This is the outer wall of a crawler's track beam. Take the front idler's axle as datum.

- The idler is held by an M10 bolt and must move 20 mm forward and 40 mm back.
- Three rollers, on M10 bolts, sit 263, 366 and 469 mm behind the datum and 49 mm below it.
- A cover strip rests on the top edge, 55 mm up, from 128 to 528 mm behind; an end plate closes the beam at 528 mm.
- The track's inner face runs 97 mm above and below the datum.
- Two M12 tension nuts stand inside the beam, on the datum's height, from 156 to 178 mm behind. A spanner must reach them from outside.

One roller may carry 1.9 kN on an edge, shared with the opposite wall. Mud everywhere. 120 a year.

Everything here is an outline and holes in one plane, so it is a single laser-cut plate of S235, 5 mm thick. The roller load is small: about 1 kN on an M10 bolt in 5 mm of plate is 20 MPa of bearing pressure.

The idler gets a slot 11 mm wide with its end centres 60 mm apart, which gives the asked travel; the rollers get round 11 mm holes. Behind the idler the plate reaches from 55 mm above to 72 mm below the datum, which leaves 17.5 mm of metal under the roller holes. Toward the front it tapers to a blunt nose, 44 mm ahead of the axle, inside the track's curve.

A window 36 x 70 mm with 10 mm corners opens over the tension nuts, tall enough to swing a spanner. The plate is welded into the beam, then painted.

CAD program (build123d, mm):

```python
"""Outer beam side. The origin lies 228 mm behind the idler's axle, at its height, in the middle of the plate's thickness; x points to the rear, y up."""

from build123d import *

CUT = Mode.SUBTRACT
CLEAR = {3: 3.2, 4: 4.5, 5: 5.5, 6: 6.6, 8: 9, 10: 11, 12: 13.5, 16: 17.5}
TRACK_R = 97
IDLER_Y = -228
ROLLER_R, ROLLERS_Y = 48, (35, 138, 241)
ROLLER_Z = ROLLER_R - TRACK_R
TRACK_BEAM_T, TRACK_BEAM_TOP, TRACK_BEAM_LOW, TRACK_BEAM_Y, TRACK_BEAM_NOSE = 5, 60, -72, (-140, 300), -272
IDLER_TRAVEL = (20, 40)
SPANNER_Y, SPANNER_WINDOW = -70, (36, 70)  # the window to the tension nuts, which stay in place while the idler moves


def plate(size, holes=(), d=0, corner=0):
    """A rectangle of plate, on z = 0, with holes of one size."""
    with BuildPart() as part:
        with BuildSketch():
            RectangleRounded(*size[:2], corner) if corner else Rectangle(*size[:2])
            if holes:
                with Locations(*holes):
                    Circle(d / 2, mode=CUT)
        extrude(amount=size[2])
    return part.part


def make_inner_beam_side():
    (front, rear), top, nose = TRACK_BEAM_Y, TRACK_BEAM_TOP - TRACK_BEAM_T, TRACK_BEAM_NOSE
    with BuildPart() as part:
        with BuildSketch():
            Polygon((rear, TRACK_BEAM_LOW), (rear, top), (front, top), (nose + 10, 26), (nose, 16), (nose, -16), (nose + 10, -26), (front, TRACK_BEAM_LOW), align=None)
            with Locations((IDLER_Y + (IDLER_TRAVEL[1] - IDLER_TRAVEL[0]) / 2, 0)):
                SlotCenterToCenter(sum(IDLER_TRAVEL), CLEAR[10], mode=CUT)
            with Locations(*[(y, ROLLER_Z) for y in ROLLERS_Y]):
                Circle(CLEAR[10] / 2, mode=CUT)
        extrude(amount=TRACK_BEAM_T / 2, both=True)
    return part.part


with BuildPart() as part:
    add(make_inner_beam_side())
    add(Pos(SPANNER_Y, 0, -TRACK_BEAM_T / 2) * plate((*SPANNER_WINDOW, TRACK_BEAM_T), corner=10), mode=CUT)

result = part.part
```
